This part carries a swivelling grinding head on a machine table, and 500 are needed a year. Heights are from the table, and the centre is the swivel axis. Below, it meets a 12 mm T-slot: two M10 T-bolts hold it, and two round 12 mm tenons, each fixed by an M4 x 10 screw that reaches 6.5 mm into the part, align it with 4 mm of their length sunk in its underside. Above, a column foot 88 mm across turns on a face at 28 mm, centred by a 30 mm bore 9 mm deep. Just under that face sits a scale ring, 88 mm outside, 78 mm bore and 11.8 mm wide. An M12 bolt with a head 18 mm across flats and 7.5 mm high comes up from below, and its nut above the foot is tightened to 40 N m. Abrasive dust and oil are always present.

The part needs a flat underside, a true swivel face and two ears, which suits an iron sand casting with machined seats. The plate is a 148 mm lozenge, 15 mm thick, drafted 1.5° upward from its underside so the pattern has one flat parting.

The ear slots are 12.5 mm wide and open at the ends, so T-bolts already in the table slide in from outside. Tenon seats 76 mm apart keep the angular error small.

The scale seat (77.95 mm) and the spigot (29.95 mm, 8 mm high) each have 0.05 mm of play. The spigot stops 1 mm short of the bore's floor, so the foot rests on the face. A step at 16 mm carries the ring.

The M12 hole is threaded, so the bolt stays put when the nut is slackened. Its head sits on the floor of a recess 28 mm wide and 9 mm deep, 1.5 mm clear of the table. Even a bolt threaded to its head can lack full thread for the last three pitches, 5.25 mm, so if the thread started right at that floor, the head could stand up to 3.75 mm below the underside and lift the base off the table. The hole is therefore opened to 13 mm for the first 6 mm above the recess, which leaves 21 mm of thread.

CAD program (build123d, mm):

```python
"""Base."""

from math import radians, tan
from build123d import *

PITCHES = {3: 0.5, 4: 0.7, 5: 0.8, 6: 1, 8: 1.25, 10: 1.5, 12: 1.75}
PLAY = 0.05
DRAFT, LEAD_IN = 1.5, 0.6
BASE_L, BASE_R, EAR_W, FLANK_ANGLE, BASE_T, BASE_H = 148, 48, 26, 30, 15, 28
EAR_SLOT_W, EAR_SLOT_X = 12.5, 60
TENON_D = 12
TENON_X, TENON_SINK, TENON_THREAD = 38, 4, 8
SPIGOT_D = 30
BASE_SPIGOT_L = 8
BOLT_SINK_D, BOLT_SINK = 28, 9
BOLT_RELIEF = (13, 6)  # clears the bolt's incomplete thread under its head
BASE_RING = (88, 78, 12)
UP = (Align.CENTER, Align.CENTER, Align.MIN)


def rod(d, z0, z1, mode=Mode.ADD):
    with Locations((0, 0, min(z0, z1))):
        Cylinder(d / 2, abs(z1 - z0), align=UP, mode=mode)


def bore(d, z0, z1):
    rod(d, z0, z1, Mode.SUBTRACT)


def core(m):
    """Tap drill of a metric coarse thread."""
    return round(m - PITCHES[m] + 0.01, 1)


def tapped(m, depth):
    """A blind tapped hole under each current place, drilled two pitches deeper."""
    bore(m, 0, -depth)
    bore(core(m), 0, -depth - 2 * PITCHES[m])


def rims(*circles):
    """The current part's edges that lie on these (diameter, z) circles about z."""
    return [e for e in edges().filter_by(GeomType.CIRCLE) for d, z in circles
            if abs(e.radius - d / 2) < 1e-4 and (e.arc_center - Vector(0, 0, z)).length < 1e-4]


def facing(point, way):
    return Location(Plane(point, z_dir=way))


def base_plate(z0=0):
    """The cast lozenge with its draft."""
    with BuildPart() as plate:
        with BuildSketch(Plane.XY.offset(z0)) as outline:
            x, y = BASE_L / 2, EAR_W / 2
            apex = y + x * tan(radians(FLANK_ANGLE))
            Polygon((x, -y), (x, y), (0, apex), (-x, y), (-x, -y), (0, -apex), align=None)
            fillet(outline.vertices().group_by(Axis.X)[1], BASE_R)
            fillet(outline.vertices().filter_by(lambda v: abs(v.X) > x - 1), 2.5)
        extrude(amount=BASE_T - z0, taper=DRAFT)
        fillet(plate.edges().group_by(Axis.Z)[-1], 1.5)
    return plate.part


ring_d, seat_d, ring_w = BASE_RING
with BuildPart() as base:
    add(base_plate())
    rod(ring_d, BASE_T, BASE_H - ring_w)
    rod(seat_d - PLAY, BASE_T, BASE_H)
    rod(SPIGOT_D - PLAY, BASE_H, BASE_H + BASE_SPIGOT_L)
    chamfer(rims((SPIGOT_D - PLAY, BASE_H + BASE_SPIGOT_L)), LEAD_IN)
    with BuildSketch():
        with GridLocations(BASE_L + EAR_SLOT_X, 0, 2, 1):
            SlotCenterToCenter(BASE_L - EAR_SLOT_X, EAR_SLOT_W)
    extrude(amount=BASE_T, mode=Mode.SUBTRACT)
    bore(BOLT_SINK_D, 0, BOLT_SINK)
    bore(BOLT_RELIEF[0], BOLT_SINK, BOLT_SINK + BOLT_RELIEF[1])
    bore(12, 0, BASE_H + BASE_SPIGOT_L)  # M12
    with Locations(*[facing((side * TENON_X, 0, TENON_SINK), (0, 0, -1)) for side in (-1, 1)]):
        bore(TENON_D, 0, TENON_SINK)
        tapped(4, TENON_THREAD)

result = base.part
```
